Design the hand nut that locks a folding drone arm open. Measure z along the arm, outward from the nut's inner end when locked.

The inner half of the joint has an M45 x 2 male thread from z = 2 to 15.4. The outer half has a 41.8 mm collar from z = 46 to 53, then a 45 degree cone down to a 36 mm body; your part pulls on that cone. Inward of the collar the body is 36 mm too, from z = 24, and four rivet heads at z = 30 stand out to 19 mm from the axis. A 39 x 2 mm O-ring in the collar, at z = 50.3, should rub in the nut so that it can't shake loose. When undone it backs off 20 mm along the outer half and must then be stopped by the collar, so that it is never lost. Fixed lugs end 2 mm short of z = 0, and a clip lies alongside, 26.5 mm from the axis. At full thrust the joint carries 37 N m, which we count as a 1.8 kN pull. Hands, often gloved and wet, give about 2 N m. 9,000 a year.

A 1.8 kN pull spread round a ring is little: at the thread, between a 45 mm bore and the flutes' floors, the wall averages about 4.5 MPa. Glass-filled nylon does that even when wet, and stands most farm chemicals.

The sleeve is 60 mm long and 52 mm across, which leaves 0.5 mm to the clip. Its bore steps down one way only: thread, plain bore over the collar, 45 degree cone, then a 36.6 mm tail round the body. A plain core therefore pulls out of the mouth, and the M45 thread is cut afterwards on the lathe. The plain bore of 42.2 mm squeezes the O-ring by about 0.5 mm, for drag. At roughly 1 N per mm round 133 mm, and a friction of 0.7, a dry ring would drag with about 2 N m, which is all that a hand gives. Ring and bore therefore take silicone grease: at a friction of 0.15 some 0.4 N m is left, and the hand feels the nut seat.

Twenty-four shallow flutes give wet gloves a grip. At z = 24.5 an M3 hole is tapped through the wall for a set screw. Its tip, set 19.3 mm from the axis, passes over the body, clears the rivet heads by 0.3 mm and meets the collar after 20 mm, and it can be removed to take the joint apart.

CAD program (CadQuery, mm):

```python
"""Lock sleeve. The fluted union nut that locks the fold: it screws onto the inner half, and its cone draws the outer half against the butt face. Its axis is Z, from its mouth."""

import math
import cadquery as cq

LOCK_START, LOCK_FREE = 12, 20  # the sleeve's mouth, and how far it goes to free the fold; the mouth, LOCK_RELIEF, LOCK_STOP_X, LOCK_COLLAR and SLEEVE_END are measured from the fold's pin, 12 mm inward of z = 0
LOCK_D = 45
LOCK_PITCH = 2
LOCK_RELIEF = (30, 34)
LOCK_STOP_X = 36.5
LOCK_STOP_TIP = 19.3
LOCK_COLLAR_D, LOCK_COLLAR = 41.8, (LOCK_STOP_X + 1.5 + LOCK_FREE, 65)  # the sleeve pulls on the 45 degree cone at its end
SLEEVE_D, SLEEVE_END, SLEEVE_FLUTES = 52, 72, 24
SOCKET_D = 36


def polar(radius, degrees):
    return radius * math.cos(math.radians(degrees)), radius * math.sin(math.radians(degrees))


def revolved(profile):
    """Revolves an outline of (radius, z) about Z."""
    return cq.Workplane("XZ").polyline(profile).close().revolve(360, (0, 0), (0, 1))


def rod(start, end, d):
    """A cylinder between two points."""
    way = cq.Vector(*end) - cq.Vector(*start)
    return cq.Workplane(cq.Plane(origin=start, normal=way)).circle(d / 2).extrude(way.Length)


def thread_blank(d, pitch):
    """The radius at which a nut's bore is moulded before its thread is cut."""
    return d / 2 - 0.54 * pitch


threaded = True

outer, crest, blank, tail = SLEEVE_D / 2, LOCK_D / 2, thread_blank(LOCK_D, LOCK_PITCH), SOCKET_D / 2 + 0.3
floor, cone, end = (x - LOCK_START for x in (LOCK_RELIEF[1], LOCK_COLLAR[1], SLEEVE_END))
nut = [(crest, floor), (crest, 0.5)] if threaded else [(blank + 0.25, 1.4)]
plain, collar = blank - 0.33, LOCK_COLLAR_D / 2
sleeve = revolved([(crest + 0.5, 0), (outer, 0), (outer - 0.5, end - 14), (outer - 2.5, end - 1), (outer - 3.5, end), (tail, end), (tail + 0.1, cone + collar - tail - 0.1), (plain, cone + collar - plain), (blank, floor), *nut])
for k in range(SLEEVE_FLUTES):
    angle = 360 * k / SLEEVE_FLUTES
    sleeve = sleeve.cut(rod((*polar(outer + 1.1, angle), -1), (*polar(outer - 0.1, angle), end + 1), 3))
if threaded:
    sleeve = sleeve.cut(rod((LOCK_STOP_TIP, 0, LOCK_STOP_X - LOCK_START), (outer, 0, LOCK_STOP_X - LOCK_START), 3))

result = sleeve
```
